A mains plug for German and French sockets needs two live pins. Sizes are measured from the plug's face.

- The socket's sleeves take a round pin 4.8 mm across that stands 19 mm out of the face. The tip must find the sleeve by itself.
- Behind the face, the pin is held in a rigid plastic insert that is 5 mm thick.
- A stranded copper conductor of 1.5 mm², 1.6 mm across, comes from behind in line with the pin. It is joined for good, and the joint ends no more than 12 mm behind the face.
- Current: 16 A without a break.
- Load: up to 60 N along the pin, both ways. It mustn't shift or turn in the insert.
- Indoor air, 0 to 45 °C; the surface must stay bright and conductive through repeated plugging.
- 400,000 a year.

At 400,000 a year a round pin is cheapest cold headed from brass wire, with no turning waste. Nickel plating keeps the surface conductive and takes the wear.

The front is 4.8 mm across and 19 long, with a 2 mm radius at the tip to find the sleeve. From 1.5 to 3.5 mm behind the face a neck of 4.0 mm is rolled in. The insert fills it. The neck's front shoulder of 5.5 mm² carries 60 N at 11 MPa; the knurl behind the neck leaves 4.4 mm² of the rear one, which carries 60 N at 14 MPa. A plain round pin would have only friction to stop it turning in the insert. So a straight knurl is rolled into the full-width band from 3.5 to 4.5 mm behind the face: 30 grooves of 0.5 mm pitch and 0.2 mm depth, which the insert fills too.

The pin then drops to a tail of 3.2 mm that ends at 11 mm. Its bore, 1.8 mm wide and 4.7 deep, takes the 1.6 mm strands and is crimped on them, so no separate terminal is needed. A funnel 2.6 mm wide leads the strands in. The tail's ring has 5.5 mm², which at 16 A is 2.9 A/mm². The bore is only 2.6 diameters deep, which heading can extrude.

CAD program (CadQuery, mm):

```python
"""Plug pin."""

import cadquery as cq

PIN_D = 4.8
PIN_L = 19
PIN_TIP_R = 2
NECK_D, NECK_Z, NECK_L = 4, 2.5, 2  # locks the pin in the insert
KNURL_L, KNURL_DEPTH, KNURL_GROOVES = 1, 0.2, 30  # straight, right behind the neck: stops the pin turning
PIN_TAIL_D, PIN_TAIL_Z, PIN_BORE_D, PIN_BORE_L = 3.2, 6, 1.8, 4.7  # hollow crimp tail
PIN_FUNNEL = 0.4  # leads the strands into the bore
PLUG_CRIMP_Z = 11  # where the tail ends


def make_pin():
    r, tail = PIN_D / 2, PIN_TAIL_D / 2
    knurl = (  # V grooves, which start in the free room of the neck
        cq.Workplane("XY", origin=(0, 0, NECK_Z))
        .polarArray(r, 0, 360, KNURL_GROOVES)
        .polygon(4, 2 * KNURL_DEPTH)
        .extrude(NECK_L / 2 + KNURL_L)
    )
    return (
        cq.Workplane("XZ")
        .moveTo(0, -PIN_L)
        .lineTo(r - PIN_TIP_R, -PIN_L)
        .tangentArcPoint((r, -PIN_L + PIN_TIP_R), relative=False)
        .lineTo(r, NECK_Z - NECK_L / 2)
        .lineTo(NECK_D / 2, NECK_Z - NECK_L / 2)
        .lineTo(NECK_D / 2, NECK_Z + NECK_L / 2)
        .lineTo(r, NECK_Z + NECK_L / 2)
        .lineTo(r, PIN_TAIL_Z - (r - tail))
        .lineTo(tail, PIN_TAIL_Z)
        .lineTo(tail, PLUG_CRIMP_Z)
        .lineTo(0, PLUG_CRIMP_Z)
        .close()
        .revolve(360, (0, 0), (0, 1))
        .faces(">Z")
        .workplane()
        .cskHole(PIN_BORE_D, PIN_BORE_D + 2 * PIN_FUNNEL, 90, depth=PIN_BORE_L)
        .cut(knurl)
    )


result = make_pin()
```
